- The block ends the downward swing of a robot's forearm: a lug on the wrist runs into it.
- Datum: midway between two M8 threads, 22 mm apart and 17 deep, in a milled seat on the forearm.
- A milled shoulder, 14 mm high, runs parallel to the line of the threads, 18 mm from it.
- The lug arrives from the opposite side, flat and parallel to the shoulder. It must be stopped 18 mm from the threads' line. It covers the seat's height up to about 22 mm.
- Load: the elbow drive's peak torque of 12,250 N m, on a lever of about 155 mm from the wrist's pivot.
- Rare blows, indoors. 200 a year.

The blow is 12,250 / 0.155 = about 79 kN. Two M8 screws can't take that in shear, so the block has to pass it straight into the shoulder, and the screws only hold it down.

That makes it 36 mm wide, from shoulder to lug. At 56 mm long, with corners of 4, it bears on the shoulder over about 48 x 14 mm: 79,000 / 672 = 118 MPa, about half the 225 at which S235 yields in this thickness. The lug pushes about 4 mm above the shoulder's middle, which asks 79 x 4 / 18 = 18 kN of the two screws. A plain steel block is enough, laser-cut from 25 mm plate, drilled, counterbored and painted.

The thickness of 25 mm covers the lug's full height of 22. The screws' heads are sunk in counterbores 15 wide and 9 deep, which leaves them 1 mm below the surface, clear of anything that passes. Under each head 16 mm of steel remain.

The model, in CadQuery:

```python
"""Stop block."""

import cadquery as cq

CLEARANCE = {3: 3.4, 4: 4.5, 5: 5.5, 6: 6.6, 8: 9, 10: 11, 12: 13.5, 16: 17.5, 20: 22}
COUNTERBORE = {5: 10, 6: 11, 8: 15, 10: 18, 12: 20, 16: 26, 20: 33}

STOP_THICK = 25
BLOCK = (56, 36)
BLOCK_SPOTS = [(-11, 0), (11, 0)]

block = (
    cq.Workplane("XY")
    .box(*BLOCK, STOP_THICK, centered=(True, True, False))
    .edges("|Z")
    .fillet(4)
    .faces(">Z")
    .workplane(origin=(0, 0, STOP_THICK))
    .pushPoints(BLOCK_SPOTS)
    .cboreHole(CLEARANCE[8], COUNTERBORE[8], 9)
)

result = block
```
